- Front face of a round projector that contains mains parts. It lets cooling air in and keeps fingers out.
- Datum: the shell's front end and axis. The shell is in two halves that close round the part. Its lip has a 47 mm inside radius and is 1.2 mm deep; behind it lies a groove of 48 mm radius, 1.6 mm wide.
- A lens barrel, 40 mm across, turns and slides through the middle.
- A focus ring behind comes forward to 4.3 mm from the datum.
- Air: 1.3 l/s, with little resistance.
- UL 94 V-0. Dark, so that it does not reflect stray light.
- One piece.

The shell halves already close round the edge, so the grille needs no screws. Its face has a 46.8 mm radius and sits inside the lip. A flange of 47.8 mm radius, 1.2 mm thick, lies in the 1.6 mm groove with 0.2 mm play on either side.

The disc is 2.2 mm thick and ends 2.6 mm behind the shell's front, clear of the focus ring. A 41 mm hole gives the moving lens barrel 0.5 mm all round.

Slots 1.6 mm wide at 3.6 mm pitch keep fingers out. With the ribs taken off they leave about 1,700 mm², so 1.3 l/s enters at under 0.8 m/s. Eight upright ribs, 1.2 mm wide, tie the long slats from behind.

Black flame-retardant ABS meets V-0. It is printed face down, which gives a flat front. The flange then overhangs the face by 1 mm, 1 mm above the bed, and needs a ring of support under it.

The model, in CadQuery:

```python
"""Grille. The shell's axis is Y; its front end, the datum, lies at y = -111, and +y leads into the shell."""

import cadquery as cq

SHELL_R = 50
SHELL_T = 2
FRONT = -111
LIP_T = 1.2
LIP_R = 47
BORE_R = SHELL_R - SHELL_T
GRILLE_HOLE, GRILLE_T, GRILLE_PITCH, GRILLE_SLOT = 41, 2.2, 3.6, 1.6


def end_disc(face, inward):
    """The grille's blank: a face inside the shell's lip, and a flange in the groove behind it."""
    y = lambda depth: face + inward * depth
    profile = [
        (0, y(0.4)),
        (LIP_R - 0.2, y(0.4)),
        (LIP_R - 0.2, y(LIP_T + 0.2)),
        (BORE_R - 0.2, y(LIP_T + 0.2)),
        (BORE_R - 0.2, y(0.4 + GRILLE_T)),
        (0, y(0.4 + GRILLE_T)),
    ]
    return cq.Workplane("XY").polyline(profile).close().revolve(360, (0, 0, 0), (0, 1, 0))


front = cq.Workplane("XZ", origin=(0, FRONT, 0))
slots = (
    front.rarray(1, GRILLE_PITCH, 1, 23)
    .rect(2 * SHELL_R, GRILLE_SLOT)
    .extrude(-4)
    .intersect(front.circle(LIP_R - 3).circle(GRILLE_HOLE / 2 + 2.5).extrude(-4))
)

# upright ribs tie the slats from behind
behind = cq.Workplane("XZ", origin=(0, FRONT + LIP_T + 0.2, 0))
rib_t = LIP_T - 0.2 - GRILLE_T
ribs = (
    behind.rarray(10, 1, 8, 1)
    .rect(1.2, 2 * SHELL_R)
    .extrude(rib_t)
    .intersect(behind.circle(LIP_R - 1).extrude(rib_t))
)

grille = (
    end_disc(FRONT, 1)
    .cut(slots)
    .union(ribs)
    .cut(front.circle(GRILLE_HOLE / 2).extrude(-4))
)

result = grille
```
